Three planets of 27 teeth, module 0.5 and 8.6 mm wide, roll inside this fixed internal gear of a 5:1 reducer, with their centres on an 11.25 mm radius round an 18-tooth sun. The gear sits in an aluminium housing bored 46 H7 and 13 mm deep, and the next casing, with a 46 H6 recess 2.8 mm deep, must be centred on the same axis; from the housing's floor the planets reach from 0.7 to 9.3 mm, and a 2 mm pin stands 3 mm out of it at 20.8 mm radius. It takes 7.2 N m at peak, in grease at up to 75 °C, and during assembly the planets must be in mesh before the output shaft's bearing seat, 9 mm long, starts to press; 3,000 a year.

The sun's 18 teeth and two planets' 27 add up to 72 teeth. I turn the ring from 42CrMo4 bar already heat-treated to 30 HRC and broach the teeth in one pull. With no quench afterwards the thin ring stays round, and it is ground outside while held by its teeth.

It is 15.5 mm wide, so it stands 2.5 mm out of the housing and centres the next casing directly, with 0.3 mm left to that recess's floor. The width also lets the planets enter the ring 14.8 mm before they are home, ahead of the 9 mm press.

The middle is 46.07 mm across and is shrunk into the housing. Both ends are 45.99 mm for 2.8 mm: one leads in, the other is the pilot, and the ring's outside is the same from either end. A 2.1 mm hole takes the pin, which would carry 7.2 / 0.0208 = 346 N if the shrink fit ever slipped.

The part in FreeCAD (millimetres):

```python
"""Ring gear."""

from math import acos, cos, degrees, pi, radians, sin, tan

import FreeCAD as App
import Part
from FreeCAD import Vector

LEAD_IN = 0.4
LOCATING = 0.01
TOOTH_CHAMFER = 0.5
MODULE = 0.5
RING_TEETH = 72
BACKLASH = 0.015
RING_D = 46
RING_W = 15.5
RING_PILOT_L = 2.8
RING_FIT = 0.07  # the housing goes on hot, and still grips when it runs warm
DOWEL_D = 2
DOWEL_R = 20.8


def polar(r, angle):
    return Vector(r * cos(radians(angle)), r * sin(radians(angle)), 0)


def tooth_flank(module, teeth, shift, backlash, addendum, dedendum):
    """One flank of a 20 degree involute tooth on +X, root to tip, as (radius, angle)."""
    pressure = radians(20)
    pitch_r = module * teeth / 2
    base_r, root_r, tip_r = pitch_r * cos(pressure), pitch_r - module * (dedendum - shift), pitch_r + module * (addendum + shift)
    involute = lambda a: tan(a) - a
    at_base = (pi / 2 + 2 * shift * tan(pressure) - backlash / module) / teeth + involute(pressure)
    radii = [root_r + (tip_r - root_r) * part for part in (0, 0.15, 0.4, 0.7, 1)]
    return [(r, degrees(at_base - involute(acos(base_r / r)))) for r in radii]


def spline(points):
    curve = Part.BSplineCurve()
    curve.interpolate(points)
    return curve.toShape()


def gear_outline(module, teeth, shift, backlash, addendum, dedendum):
    flank = tooth_flank(module, teeth, shift, backlash, addendum, dedendum)
    (root_r, foot), (tip_r, tip), step = flank[0], flank[-1], 360 / teeth
    edges = []
    for k in range(teeth):
        middle = k * step
        edges += [
            spline([polar(r, middle - angle) for r, angle in flank]),
            Part.makeLine(polar(tip_r, middle - tip), polar(tip_r, middle + tip)),
            spline([polar(r, middle + angle) for r, angle in reversed(flank)]),
            Part.makeLine(polar(root_r, middle + foot), polar(root_r, middle + step - foot)),
        ]
    return Part.Face(Part.Wire(edges))


def bore_with_lead_ins(d, length, lead_in=LEAD_IN):
    return [(d / 2 + lead_in, 0), (d / 2, lead_in), (d / 2, length - lead_in), (d / 2 + lead_in, length)]


RING_SPACES = dict(module=MODULE, teeth=RING_TEETH, shift=0, backlash=-BACKLASH, addendum=1.25, dedendum=0.9)
RING_TIP_D, RING_PILOT_D = MODULE * (RING_TEETH - 2 * RING_SPACES["dedendum"]), RING_D - LOCATING
RING_OUTSIDE = [
    (RING_PILOT_D / 2 - LEAD_IN, 0),
    (RING_PILOT_D / 2, LEAD_IN),
    (RING_PILOT_D / 2, RING_PILOT_L),
    ((RING_D + RING_FIT) / 2, RING_PILOT_L),
    ((RING_D + RING_FIT) / 2, RING_W - RING_PILOT_L),
    (RING_PILOT_D / 2, RING_W - RING_PILOT_L),
    (RING_PILOT_D / 2, RING_W - LEAD_IN),
    (RING_PILOT_D / 2 - LEAD_IN, RING_W),
]

bore = bore_with_lead_ins(RING_TIP_D - 0.2, RING_W, TOOTH_CHAMFER + 0.1)
section = [Vector(r, 0, z) for r, z in RING_OUTSIDE + bore[::-1]]
ring = Part.Face(Part.makePolygon(section + section[:1])).revolve(Vector(0, 0, 0), Vector(0, 0, 1), 360)
ring = ring.cut(gear_outline(**RING_SPACES).extrude(Vector(0, 0, RING_W)))
ring = ring.cut(Part.makeCylinder((DOWEL_D + 0.1) / 2, RING_W, Vector(DOWEL_R, 0, 0)))

result = ring
Part.show(result)
```
